Join a ram to the lead nut that drives it, in the melt head of a bioprinter.

Datum: the ram's axis, at the nut's underside. The nut is a flange of 24 x 9.5 with two 2.9 mm holes at x ±8.5. The ram hangs below it: 8.8 across, with a collar 12 across and 2 thick at its top, and a 0.5 fillet under the collar. The nut presses straight on the collar; your part has to lift the ram again, with up to 90 N.

It also stops the nut from turning, against 0.06 N m, on a flat aluminium wall 15 behind the axis. It slides there without grease, 54 mm at 1 mm/s. At the bottom of the stroke a web lies 9 below the datum, and the corner between web and wall has a 3.5 fillet. Keep within 34 mm of width. 60 a year.

Dry sliding on aluminium points to acetal, and at this number it is milled from plate.

The body is 25 x 15 x 8. The collar lies in a recess 12.2 across and 2 deep, flush with the top, so the nut's thrust goes into the ram and not through the plastic. On the way up, the lip under the collar carries 90 N on π/4 x (12² - 10²) = 35 mm², or 2.6 MPa. The 10 mm hole clears the ram's fillet.

A heel, 15 wide, reaches back to 0.08 mm from the wall. Its edges are 7.5 off the axis, so 0.06 N m presses with 8 N, and the nut can turn by only 0.6 degrees. The heel's underside is 2.5 higher than the body's, which keeps it over the corner's fillet at the end of the stroke.

Two M2.5 threads run through the full 8 mm.

The part in FreeCAD (millimetres):

```python
"""Pusher. Holds the ram under the nut. Its flat heel slides on the wall and keeps the nut from turning. The brief's datum lies at (0, -76, 104), with the wall toward +Y."""

import FreeCAD as App
import Part
from FreeCAD import Vector


def pm(half, centre=0):
    """Two places, one each side of a centre."""
    return centre - half, centre + half


lead_nut_holes = pm(8.5)
melt_y = -76
pusher_z = (96, 104)
plunger_back = (-61, -56)
ram_d = 8.8
ram_collar = (12, 2)
ram_fillet = 0.5
plunger_nut_screw_d = 2.5
plunger_nut_screws = [Vector(x, melt_y, pusher_z[1] + 3.5) for x in lead_nut_holes]


def block(x, y, z):
    """A block between limits in x, y and z."""
    return Part.makeBox(x[1] - x[0], y[1] - y[0], z[1] - z[0], Vector(x[0], y[0], z[0]))


def rod(reach, centre, d):
    return Part.makeCylinder(d / 2, reach[1] - reach[0], Vector(*centre, reach[0]))


def tap(seats, d, through):
    """The tapped holes of a set of screws, through to that depth below their heads."""
    return [Part.makeCylinder(d / 2, through, seat, Vector(0, 0, -1)) for seat in seats]


pusher = block(pm(12.5), pm(7.5, melt_y), pusher_z)
pusher = pusher.fuse(block(pm(7.5), (melt_y, plunger_back[0] - 0.08), (pusher_z[0] + 2.5, pusher_z[1])))
pusher = pusher.removeSplitter()
pusher = pusher.cut(rod(pusher_z, (0, melt_y), ram_d + 2 * ram_fillet + 0.2))
pusher = pusher.cut(rod((pusher_z[1] - ram_collar[1], pusher_z[1]), (0, melt_y), ram_collar[0] + 0.2))
for hole in tap(plunger_nut_screws, plunger_nut_screw_d, 12):
    pusher = pusher.cut(hole)

result = pusher.removeSplitter()
Part.show(result)
```
